In a folding razor's handle, black plastic covers 2.5 mm thick are glued to brass plates 0.8 mm thick, and each needs a small fastener through both layers that holds if the glue lets go. The blade swings close past the plate's inner face and a hand rubs the cover's outer face, so nothing may stand proud of either; the outer end shows, and should be a bright yellow dot. The holes will be made to suit, the worst load is the whole 50 N of a hand's push, taken across one fastener, the handle gets wet and soapy, and 800 are needed a year.

With only 3.3 mm to grip and both faces flush, there is no room for a screw head or nut. I use plain 1.6 mm rod in 1.7 mm holes, peened into a countersink at each end and filed flat. C260 brass is ductile enough to peen cold, gives the yellow dot and doesn't rust.

As peened, the pin fills its hole and flares to 2.6 mm at both ends. In the cover the flare has a 60-degree angle and is 0.78 mm deep. The same angle in the 0.8 mm plate would go almost right through and leave a knife edge, so there I use 90 degrees, which is only 0.45 mm deep.

Across the 1.7 mm shank, 50 N gives 50 / 2.27 = 22 MPa, which is light work for brass.

The model, in CadQuery:

```python
"""Horn pin."""

import math
import cadquery as cq

LINER_T = 0.8
COVER_H = 2.5
HOLE_D = 1.7
PIN_END_D = 2.6
COVER_SINK, LINER_SINK = 60, 90  # angles of the countersinks that the ends are peened into


def tan(degrees):
    return math.tan(math.radians(degrees))


bottom = -LINER_T
top = COVER_H
bottom_sink = LINER_SINK

r, end = HOLE_D / 2, PIN_END_D / 2
result = (
    cq.Workplane("XZ")
    .polyline([
        (0, bottom),
        (end, bottom),
        (r, bottom + (end - r) / tan(bottom_sink / 2)),
        (r, top - (end - r) / tan(COVER_SINK / 2)),
        (end, top),
        (0, top),
    ])
    .close()
    .revolve(360, (0, 0, 0), (0, 1, 0))
)
```
